- Eight loose leads pass behind a motor's encoder. This part keeps them, and dust, away from everything that turns there.
- Datum: the board's rear face and the motor's axis; heights run rearward.
- Turning parts: a glass disc of 36 mm at 1.8 to 2.8 mm height, its hub up to 12.8 mm, and the shaft's end at 14.4 mm.
- A read head on the board reaches 18 mm from the axis.
- Three M3 screws, at radius 27 and at 90, 215 and 325°, hold the board to posts and can hold this part too.
- A connector on the board begins 23.5 mm below the axis.
- Surroundings up to 110 °C; 1,000 rpm inside.
- 3,000 a year; fitted by hand.

A closed cup that stands on the board does the whole job. Its 38.4 mm bore clears the disc by about 1.2 mm and takes in the read head as well. It is 16 mm deep, 1.6 mm more than the shaft's end needs.

With a 1.6 mm wall the cup is 41.6 mm across at the board, so it stays 2.7 mm clear of the connector.

Three ears, 2 mm thick and 8 mm wide, reach out to the board's own screws. No further fastener is needed, and their uneven angles let the cup fit in one position only.

It is moulded in glass-filled PA6, which bears the heat and doesn't conduct. Walls taper by 1° and nothing is undercut, so a simple two-plate mould makes it. The gate sits at the tip of an ear, away from the rim that rests on the board.

The model, in build123d:

```python
"""Encoder shroud. A cup over code wheel, read head and shaft end; its rim stands on the board, and the board's screws hold its ears."""

import math
from build123d import *

POST_R = 27
POST_ANGLES = (90, 215, 325)
SHROUD_BORE, SHROUD_H, SHROUD_WALL, SHROUD_EAR_W, SHROUD_EAR_T, SHROUD_HOLE = 38.4, 16, 1.6, 8, 2, 3.2  # shuts all that turns off from leads and dust


def polar(r, angle):
    return r * math.cos(math.radians(angle)), r * math.sin(math.radians(angle))


def lean(depth, draft):
    return depth * math.tan(math.radians(draft))


def outline(corners, plane=Plane.XY):
    """A face through corners (x, y) or (x, y, radius)."""
    with BuildSketch(plane) as sketch:
        with BuildLine():
            FilletPolyline([c[:2] for c in corners], radius=[c[2] if len(c) > 2 else 0 for c in corners], close=True)
        make_face()
    return sketch.sketch


def spin(profile, mode=Mode.ADD):
    """Revolves corners (r, z) or (r, z, radius) about z."""
    return revolve(outline(profile, Plane.XZ), Axis.Z, mode=mode)


POSTS = [polar(POST_R, angle) for angle in POST_ANGLES]


def shroud_profile(wall):
    """The room in the shroud, or with its wall the outer form."""
    r, top = SHROUD_BORE / 2 + wall, SHROUD_H + wall
    return [(0, 0), (r, 0), (r - lean(top, 1), top, 1 + wall), (0, top)]


with BuildPart() as shroud:
    spin(shroud_profile(SHROUD_WALL))
    with BuildSketch():
        for angle in POST_ANGLES:
            with Locations(polar(POST_R - SHROUD_EAR_W / 2, angle)):
                SlotCenterToCenter(SHROUD_EAR_W, SHROUD_EAR_W, rotation=angle)
    extrude(amount=SHROUD_EAR_T, taper=1)
    spin(shroud_profile(0), Mode.SUBTRACT)
    with Locations(POSTS):
        Hole(SHROUD_HOLE / 2)

result = shroud.part
```
